The exhaust of our chemical cabinet is set by a blade that turns in a collar on the roof. We need the bearings for its spindle, one on either side of the collar: 40 a year, all alike.

Measure from the spindle's axis, which lies level, 50 mm above the roof. The collar is upright PP pipe, 160 mm outside with 4 mm walls, and has 12.5 mm holes for the 12 mm PP spindle. Its top is 80 mm above the axis, and the duct slips over it from there.

At one end the spindle carries a lever, 8 mm thick, that lies against the bearing's outer face. An M6 x 20 thumb screw, 28 mm straight below the axis, passes through a slot in the lever and must clamp it at any setting.

The duct draws at up to 500 Pa, which puts 9 N on the blade. Acid and ammonia fumes pass inside.

A 4 mm pipe wall is a poor bearing and can't hold a clamping screw. This block does both jobs. It is routed from 15 mm PP sheet, which stands the fumes and can be welded to the PP collar.

The bore is 12.2 mm, tighter than the 12.5 mm hole in the pipe, so the spindle runs in the block and not on the thin wall. It has no seal: the duct's suction draws room air in through the play.

The tapped M6 hole is 28 mm below the bore. After 8 mm of lever, 12 mm of the screw are left for the thread, two diameters. The same hole stays empty on the far side, which keeps both pieces alike.

The block is 30 mm wide. Its flat back touches the round collar along a line and stands off by 1.4 mm at the edges, where the weld fills in. It rises only 15 mm above the axis and leaves 65 mm of collar for the duct.

The model, in CadQuery:

```python
"""Throttle bearing, lying on its flat back: the spindle's axis is Z, and Y points up the collar."""

import cadquery as cq

WALL = 15
THROTTLE_SPINDLE = 12
THROTTLE_CLAMP = 28

result = (
    cq.Workplane("XY")
    .center(0, -THROTTLE_CLAMP / 2)
    .rect(30, THROTTLE_CLAMP + 30)
    .extrude(WALL)
    .edges("|Z")
    .fillet(4)
)

holes = (
    cq.Workplane("XY")
    .circle((THROTTLE_SPINDLE + 0.2) / 2)
    .moveTo(0, -THROTTLE_CLAMP)
    .circle(6 / 2)
    .extrude(WALL)
)

result = result.cut(holes)
```
